Light must not get in through the 0.6 mm seams at the front of a dark box's loading door. Please design the piece behind the door's left seam and its sill, against which the door also shuts.

Datum is the inner face of the 3 mm front sheet, at the middle of the left seam and of the sill seam. The door lies to the right and above. The box's right end is at 209 mm and the roof's underside at 177 mm, with a 5 mm inside radius where front and roof meet.

A wafer being loaded has its left edge 9 mm right of the seam; keep out of its way. Light should find at least 6 mm of overlap. A second trap, on the right end wall, and the seal under the door's hinge butt against the back of your part, and cover the gaps beside and above it.

The door's latch sits outside on the front sheet, 16 mm left and 73 mm up, with four M3 screws on a 17 mm square. A door switch goes behind your part. Its two M4 screws come from the front, 17 mm left, 5 and 16 mm down. The door is pushed shut by hand. 100 pieces a year.

One L-shaped plate covers both seams, so there is no joint at the corner where they meet. It reaches 8 mm past the middle of each seam. Light that enters must turn and run 7.7 mm between door and plate, and the upright still ends 1 mm short of the wafer's edge.

The plate is 5 mm 5052 aluminium, cut by laser and painted matt to swallow stray light. The thickness gives threads directly in the plate: about seven turns of M4, ten of M3. So no loose nuts are needed behind it. Four M4 threads hold it to the front sheet and four M3 threads take the latch. The switch's screws pass through two 4.5 mm holes.

The upright runs to 0.3 mm below the roof. Its top front edge is rounded by 5 mm to follow the bend; a square edge would stand off the front sheet. At the right it stops 0.5 mm short of the end wall.

The model, in OpenSCAD:

```openscad
// Front trap. x runs from the box's middle, y from its front face and z from
// its lower edge; the brief's datum lies at [166, 3, 52].

$fn = 96;
eps = 0.01;

CLEAR_4 = 4.5;
BOX_W = 760;
BOX_D = 560;
BOX_H = 232;
HOOD_T = 3;
END_T = 5;
HOOD_R = 5;
HOOD_X = BOX_W / 2 - END_T;
DOOR_X = 166;
DOOR_SILL = 52;
// light traps behind the door's seams
TRAP_LAP = 8;
TRAP_W = 30;
TRAP_T = 5;
TRAP_R = 1.5;
// the hinge's seal butts against both traps, and covers the gap over them
TRAP_BACK = HOOD_T + TRAP_T;
TRAP_TOP = BOX_H - HOOD_T - 0.3;

// screw and hole places, as [x, z]
FRONT_TRAP_SCREWS = concat(grid([DOOR_X - 12], [72, 203]), grid([260, 340], [DOOR_SILL - 10]));
TURN_LATCH_Z = 125;
TURN_LATCH_SET = 16;
TURN_LATCH_HOLES = grid(span(17, DOOR_X - TURN_LATCH_SET), span(17, TURN_LATCH_Z));
INTERLOCK_SCREWS = grid([DOOR_X - 17], [36, 47]);

function grid(xs, zs) = [for (x = xs, z = zs) [x, z]];
function span(size, middle = 0) = [middle - size / 2, middle + size / 2];

// Holes from the front, through the trap.
module holes(d, points) {
    for (p = points)
        translate([p[0], 0, p[1]])
            rotate([-90, 0, 0])
                cylinder(d = d, h = TRAP_BACK + eps);
}

// The room under the hood, its edges along x rounded.
module hood_space() {
    rotate([90, 0, 90])
        linear_extrude(BOX_W)
            offset(r = HOOD_R) offset(delta = -HOOD_R)
                translate([HOOD_T, 0])
                    square([BOX_D - HOOD_T, TRAP_TOP]);
}

// An L behind the door's sill and its upright seam, up past the roof;
// the sill runs from start to the seam.
module light_trap(start, seam) {
    s = sign(seam - start);
    low = DOOR_SILL + TRAP_LAP;
    inner = seam - s * TRAP_LAP;
    outer = seam + s * TRAP_W;
    top = TRAP_TOP + 2 * TRAP_R;

    translate([0, TRAP_BACK, 0])
        rotate([90, 0, 0])
            linear_extrude(TRAP_T + eps)
                // rounds the outer corners and the inner one
                offset(r = TRAP_R) offset(r = -2 * TRAP_R) offset(delta = TRAP_R)
                    polygon([
                        [start, low - TRAP_W], [outer, low - TRAP_W], [outer, top],
                        [inner, top], [inner, low], [start, low]
                    ]);
}

difference() {
    // its top follows the hood's bend
    intersection() {
        light_trap(HOOD_X - 0.5, DOOR_X);
        hood_space();
    }
    holes(4, FRONT_TRAP_SCREWS);
    holes(CLEAR_4, INTERLOCK_SCREWS);
    holes(3, TURN_LATCH_HOLES);
}
```
